Please design the upper covering for one half of a solar wing's centre section, 3,924 mm long. Eight a year.

Datum: leading edge and flat underside; x aft, z up. The outer surface should pass within 3 mm of z = 100, 123, 130, 117 and 82 at x = 85, 190, 350, 550 and 770. It meets the leading-edge sheet at x = 46.6, z = 82.5, where the slope is 27°, and ends at x = 1,100, z = 3. Ribs up to 277 apart will be cut to suit its inside.

Five solar modules, each about 1,007 × 755 mm, are glued on top. They may not bend tighter than 250 mm radius. Each has two 2 mm leads going down at x = 442.5, at 402, 1,182, 1,962, 2,742 and 3,522 along the span. Air load is about 0.1 kPa. Mass matters most.

The surface curves only along the chord, so one flat sheet can make it. I choose 1 mm hard foam, laser-cut and rolled hot. The glued modules cover most of it, and the ribs hold its shape.

The section is a run of flats joined by five tangent bends. Their radii are 2,500, 2,200, 1,700, 700 and 300 mm from rear to front. That follows the wanted heights, and even the tightest bend stays above the modules' 250 mm limit.

Five 8 mm holes let the leads through. They lie at x = 442.5, on the 11 mm flat between the 2,200 and 1,700 bends, so no hole is drawn out of shape in rolling.

The sheet runs unbroken from the leading-edge joint to the rear edge. A spanwise seam would leave a step under the cells. A chordwise one could lie in a 25 mm gap between two modules (780 − 755), but its glue and backing strip would add mass.

CAD program (build123d, mm):

```python
"""Centre skin."""

import math
from itertools import pairwise
from build123d import *

SKIN = 1
BREAK = 3925
SEAM = 0.5
CENTRE_LENGTH, PANEL_LENGTH = BREAK - 2 * SEAM, 3354
SHARP_EDGE = 1112
EDGE_CUT = 12
AEROFOIL = [(SHARP_EDGE, 0, 0), (770, 84, 2500), (550, 119, 2200), (350, 132, 1700), (190, 126, 700), (85, 102, 300),
            (24, 71, 110), (-6, 40, 22), (14, 13, 30), (90, 0, 550), (160, 0, 0)]       # corners: x, z, radius
NOSE_SEAM = (5, 0.63)               # the leading edge meets the upper skin so far past that corner
TIP_SCALE, TAPER_CENTRE = 0.62, (210, 95)
BLOCK_PITCH = 780
BLOCKS = 5
LEAD_X, LEAD_D = 442.5, 8           # holes under the modules, between two bends of the skin
CENTRE_LEADS = [CENTRE_LENGTH / 2 + BLOCK_PITCH * (k - BLOCKS // 2) for k in range(BLOCKS)]


def flat(points, plane=Plane.XY):
    return [plane.from_local_coords((p[0], p[1])) for p in points]


def rounded(corners, plane=Plane.XY):
    """Lines through corners (x, y, radius), joined by tangent arcs."""
    points, edges = flat(corners, plane), []
    start = points[0]
    for a, b, c, (_, _, radius) in zip(points, points[1:], points[2:], corners[1:]):
        back, on = (a - b).normalized(), (c - b).normalized()
        half = math.radians(back.get_angle(on)) / 2
        tangent = radius / math.tan(half)
        edges.append(Edge.make_line(start, b + back * tangent))
        start = b + on * tangent
        if radius:
            edges.append(Edge.make_three_point_arc(b + back * tangent, b + (back + on).normalized() * radius * (1 / math.sin(half) - 1), start))
    return [*edges, Edge.make_line(start, points[-1])]


def inset(corners, depth):
    """The same corners, so much further inside; they run from the tail over the top and round the nose."""
    points = flat(corners)
    normals = [Vector(a.Y - b.Y, b.X - a.X).normalized() for a, b in pairwise(points)]
    moved = [p + (m + n) * depth / (1 + m.dot(n)) for p, m, n in zip(points, [normals[0], *normals], [*normals, normals[-1]])]
    return [(p.X, p.Y, radius and radius - depth) for p, (_, _, radius) in zip(moved, corners)]


def between(a, b, share):
    return a[0] + (b[0] - a[0]) * share, a[1] + (b[1] - a[1]) * share, 0


def band(outside, inside):
    """The section of a sheet between two runs of edges that go the same way."""
    return Face(Wire([*outside, Edge.make_line(outside[-1] @ 1, inside[-1] @ 1), *inside[::-1], Edge.make_line(inside[0] @ 0, outside[0] @ 0)]))


def station(y):
    return Plane.XZ.offset(-y)


def sheet_section(corners, y, depths=(0, SKIN)):
    return band(*(rounded(inset(corners, depth), station(y)) for depth in depths))


ON_FLOOR = (Align.CENTER, Align.CENTER, Align.MIN)


def aerofoil(y=None):
    """Corners of the centre wing, or of an outer panel at y from its root."""
    if y is None:
        return AEROFOIL
    share, (cx, cz) = 1 - (1 - TIP_SCALE) * y / PANEL_LENGTH, TAPER_CENTRE
    return [(cx + (x - cx) * share, cz + (z - cz) * share, radius * TIP_SCALE) for x, z, radius in AEROFOIL]


def short_of_edge(corners, distance):
    return between(corners[0], corners[1], distance / (corners[0][0] - corners[1][0]))


def top_corners(y=None):
    corners, (k, share) = aerofoil(y), NOSE_SEAM
    return [short_of_edge(corners, EDGE_CUT), *corners[1:k + 1], between(corners[k], corners[k + 1], share)]


with BuildPart() as skin:
    extrude(sheet_section(top_corners(), 0), CENTRE_LENGTH, dir=(0, 1, 0))
    with Locations([(LEAD_X, y) for y in CENTRE_LEADS]):
        Cylinder(LEAD_D / 2, 200, align=ON_FLOOR, mode=Mode.SUBTRACT)

result = skin.part
```
